In a small battery pack, a flat conductor runs along the cell's metal can and is joined to it only through a fuse. If it touches the can, the fuse is bypassed. This part prevents that. Datum: centre of the can's end face, x towards the other end, y across, in mm.

- Can: 50 long; side at y −16.9; corner radius 0.6.
- Conductor: 3 wide, centred on the can's thickness. It runs along the side, past x 50, and turns round the corner to the fuse. It must be held flat along the side.
- Fuse: body 3.6 wide, y −4 to 4, on the end face. Its inner tab lies on a live land that starts at y 5 and stands 0.15 proud.
- Flat room on the side: 6.5 across the thickness.
- 4.2 V; up to 45 °C.
- 200,000 a year.

The part has to insulate and also hold the conductor, so it is PET film with adhesive on both faces. It is die-cut as a plain strip and folded cold round the can's corner.

The film is 0.15 mm thick, the same as the live land. The fuse therefore lies level, with its body on the film and its tab on the land.

A width of 6 mm leaves 1.5 mm on each side of the conductor and 1.2 mm on each side of the fuse.

Along the side it runs to x 51, which is 1 mm past the can, so the conductor can't touch the far edge as it leaves. On the end face it stops at y 4.5. That is 0.5 mm beyond the fuse's body and 0.5 mm short of the land, which stays bare for welding.

The part in FreeCAD (millimetres):

```python
"""Side insulator. Adhesive on both faces: it holds the positive lead flat, and keeps it from bridging the PTC to the can."""

import math

import FreeCAD as App
import Part
from FreeCAD import Vector

FILM_T, FILM_W, FILM_END, FILM_OVER = 0.15, 6, 4.5, 1  # side insulator
CELL_L = 50
CELL_W = 33.8
CAN_R = 0.6

z = -FILM_W / 2
bend = Vector(CAN_R, -CELL_W / 2 + CAN_R, z)  # centre of both arcs
diagonal = Vector(-math.sqrt(0.5), -math.sqrt(0.5), 0)

# inside face
p1 = Vector(CELL_L + FILM_OVER, -CELL_W / 2, z)
p2 = Vector(CAN_R, -CELL_W / 2, z)
p3 = Vector(0, -CELL_W / 2 + CAN_R, z)
p4 = Vector(0, FILM_END, z)
# outside face
p5 = Vector(-FILM_T, FILM_END, z)
p6 = Vector(-FILM_T, -CELL_W / 2 + CAN_R, z)
p7 = Vector(CAN_R, -CELL_W / 2 - FILM_T, z)
p8 = Vector(CELL_L + FILM_OVER, -CELL_W / 2 - FILM_T, z)

outline = [
    Part.LineSegment(p1, p2),
    Part.Arc(p2, bend + diagonal * CAN_R, p3),
    Part.LineSegment(p3, p4),
    Part.LineSegment(p4, p5),
    Part.LineSegment(p5, p6),
    Part.Arc(p6, bend + diagonal * (CAN_R + FILM_T), p7),
    Part.LineSegment(p7, p8),
    Part.LineSegment(p8, p1),
]
film = Part.Face(Part.Wire([g.toShape() for g in outline])).extrude(Vector(0, 0, FILM_W))

result = film
Part.show(result)
```
